Rollers and grease in a starter clutch need a cover at the open end of their cup. The cover lies on a seat, the datum here, inside a rim of 41 mm bore whose corner has a 0.5 mm radius. The roller pockets below reach out to 37.6 mm across. It goes on over pinion teeth 25.8 mm across, then surrounds a 25 mm race that turns freely and ends 0.7 mm above the seat. Two half washers rest on the cover, clamped down on it by a crimped shell, and hold back that race, which must keep 0.1 to 0.6 mm of end float. Roller ends rub on it in grease. The yearly number is 100,000.

A flat ring is enough here, pierced and blanked from DC01 strip in one compound die. A thin hard case resists the rubbing roller ends, and tumbling takes off the burrs.

Thickness sets the pinion's float: 1 mm, less the race's 0.7, leaves 0.3 mm, near the middle of the range. The 26.5 mm hole passes the teeth with 0.35 mm a side and then leaves only 0.75 mm round the race, a narrow gap for the grease.

Outside it measures 40 mm, so when centred it clears the radius in the seat's corner. Off centre, its edge rides up that radius: by 0.04 mm at 0.2 mm off, which the float can spare. Further out the radius is steep enough for the clamped half washers to push it back. Even 0.5 mm off, at the rim, it would still cover the pockets and not touch the race.

CAD program (OpenSCAD, mm):

```openscad
// Whole washer.

$fn = 96;

edge = 0.5; // radius in the corner of the washer's seat
rim_hole = 41;
washer_d = rim_hole - 2 * edge;
washer_t = 1;
washer_hole = 26.5;

eps = 0.01;

difference() {
    cylinder(d = washer_d, h = washer_t);
    translate([0, 0, -eps])
        cylinder(d = washer_hole, h = washer_t + 2 * eps);
}
```
